- Job: lets one side of a hand-cranked head slide along a bar, carries its weight and keeps it from lifting. Another shoe, on a parallel bar, does the guiding; this side must allow for bars that are not quite parallel.
- Datum: head's middle; x outwards, z up from the lead screw's axis.
- Bar: black anodised aluminium, x = 33 to 45, z = 10 to 30. It is put in from the side.
- Head: side face at x = 27 with M4 threads at y = ±6, z = 19. A plate lies above at z = 32.
- Two sprung pads, 6 mm in diameter, come out of the head at y = ±15, z = 15 and press on the bar with 22 N each.
- Fixed blocks come within 29 mm of the middle, along y.
- Load: 19 N down. Paint splashes, no oil.
- One a year.

Running dry on anodised aluminium suggests acetal, and for a single piece it is milled from solid. The section is a C that opens outwards, so the bar can enter from the side.

- The 2 mm sole fills the gap between bar and plate and carries the weight: 19 N on 56 x 12 mm is only 0.03 MPa.
- The lip below is 3.5 mm thick and reaches 5 mm under the bar with 0.2 mm of play, so the head cannot lift off.
- The web stands 0.5 mm clear of the bar. Only the two pads touch there, through 6.2 mm holes, and they follow a bar that is bowed or out of parallel.

Two countersunk M4 screws hold the shoe. Their heads sit in recesses 0.5 mm deep, well off the bar. Its length of 56 mm leaves 1 mm to the fixed blocks.

The model, in CadQuery:

```python
"""Gib shoe. Its web stands off the bar, and the sprung pads pass through it: they take up bow, tolerance and wear."""

import cadquery as cq

SIDES = (-1, 1)
CLEARANCE = {3: 3.4, 4: 4.5, 5: 5.5, 6: 6.6, 8: 9}
SINK = 2.24  # ISO 10642 head, in diameters
SLIDE = 0.2  # play of an acetal shoe on a milled bar
TOP = 900  # height of the frame
BRIDGE_W, BRIDGE_TOP = 90, TOP + 80
TOP_BAR_W = 12
TOP_BAR_H = 20
TOP_BAR_X = (BRIDGE_W - TOP_BAR_W) / 2
SCREW_Z = TOP + 50
CARRIAGE_L = 56
SHOE_SOLE = 2
CARRIAGE_Z = BRIDGE_TOP + SHOE_SOLE
NUT_BLOCK_W = 54
HEAD_SHOE_SCREW_Y, HEAD_SHOE_SCREW_Z, HEAD_SHOE_LIP, HEAD_SHOE_REACH = 6, 19, 3.5, 5
GIB_GAP, GIB_PADS = 0.5, [(s * 15, 15) for s in SIDES]  # y and z of two sprung pads, which press the other shoe against its bar
GIB_BORE = 6.2

NUT_BLOCK_TOP = CARRIAGE_Z - SCREW_Z
WAY_X = TOP_BAR_X - TOP_BAR_W / 2  # inner face of a top bar
HEAD_SHOE_WAY = (BRIDGE_TOP - TOP_BAR_H - SLIDE - SCREW_Z, BRIDGE_TOP - SCREW_Z)
HEAD_SHOE_RECESS, HEAD_SHOE_SUNK = 10, 0.5  # keeps the screw heads off the bar
GIB_FACE = WAY_X - GIB_GAP


def across(x):
    """Workplane at x that looks along +x, with y and z as its axes."""
    return cq.Workplane("YZ", origin=(x, 0, 0))


def head_shoe(face):
    """Wraps the top, inner face and lower edge of a top bar. Origin: the head's middle, on the lead screw's axis."""
    low, high = HEAD_SHOE_WAY
    inner, lip = NUT_BLOCK_W / 2, WAY_X + HEAD_SHOE_REACH
    screws = [(s * HEAD_SHOE_SCREW_Y, HEAD_SHOE_SCREW_Z) for s in SIDES]
    return (
        cq.Workplane("XZ")
        .polyline([(inner, low - HEAD_SHOE_LIP), (lip, low - HEAD_SHOE_LIP), (lip, low), (face, low), (face, high),
                   (BRIDGE_W / 2, high), (BRIDGE_W / 2, NUT_BLOCK_TOP), (inner, NUT_BLOCK_TOP)])
        .close()
        .extrude(CARRIAGE_L / 2, both=True)
        .copyWorkplane(across(face))
        .pushPoints(screws)
        .hole(HEAD_SHOE_RECESS, HEAD_SHOE_SUNK)
        .copyWorkplane(across(face - HEAD_SHOE_SUNK))
        .pushPoints(screws)
        .cskHole(CLEARANCE[4], SINK * 4, 90)
    )


result = (
    head_shoe(GIB_FACE)
    .copyWorkplane(across(GIB_FACE))
    .pushPoints(GIB_PADS)
    .hole(GIB_BORE)
)
```
